Four joints in each valve's drive linkage use the same pin, which makes 480 a year.

In every joint a fork 20 mm wide overall, with 10 mm holes, holds an eye 10 mm thick that turns in bronze. The fork's cheeks are 3.8 to 4.8 mm thick. The worst joint carries 4.85 kN, once in each closing, while it turns slowly.

Room is short beyond the fork. One joint travels through a 32 mm bore, with the fork's middle on the bore's axis and the pin lying across it. Another has a wall 3.3 mm from the fork on one side. Both of these joints are taken out of the valve before their pins are pulled.

The pins work in high vacuum at up to 150 °C. They have to come out at each service, from one side and with hand tools, and must not work loose in between.

Load first: in double shear, 4.85 kN on a 9.95 mm shank gives 31 MPa. Bending between cheek and eye adds about 128 MPa. 17-4PH bears that easily, and it is harder than the bronze it turns in, so the wear falls on the bronze.

The pin is turned from bar. A flat head, 14 mm across and 1.5 mm high, stays within the 3.3 mm to the wall. At the other end a groove 8 mm in diameter and 1.1 mm wide takes a snap-on retaining ring, which comes off with a screwdriver. The groove starts 20.2 mm from the head, so the fork isn't clamped.

The tip ends 23 mm from the head. Head, ring and tip all stay within 14 mm of the fork's middle, inside the bore's 16 mm radius. The shank's 0.05 mm of play lets the pin slide out by hand.

The part in CadQuery (millimetres):

```python
"""Linkage pin."""

import cadquery as cq

PIN_D, PIN_HEAD_RIM, PIN_HEAD_T, PIN_TIP, PIN_LEAD = 10, 2, 1.5, 3, 0.4
CLIP_GROOVE = 8
CLIP_SLOT = 1.1
CLIP_PLAY = 0.2
FORK_W = 20


d = PIN_D
grip = FORK_W
play = 0.05

r, head, groove, tip = (d - play) / 2, d / 2 + PIN_HEAD_RIM, -grip - CLIP_PLAY, -grip - PIN_TIP
pin = (
    cq.Workplane("XZ")
    .polyline([
        (0, tip),
        (r - 0.5, tip),
        (r, tip + 0.5),
        (r, groove - CLIP_SLOT),
        (CLIP_GROOVE / 2, groove - CLIP_SLOT),
        (CLIP_GROOVE / 2, groove),
        (r - PIN_LEAD, groove),
        (r, groove + PIN_LEAD),
        (r, 0),
        (head, 0),
        (head, PIN_HEAD_T - 0.5),
        (head - 0.5, PIN_HEAD_T),
        (0, PIN_HEAD_T),
    ])
    .close()
    .revolve(360, (0, 0, 0), (0, 1, 0))
)

result = pin
```
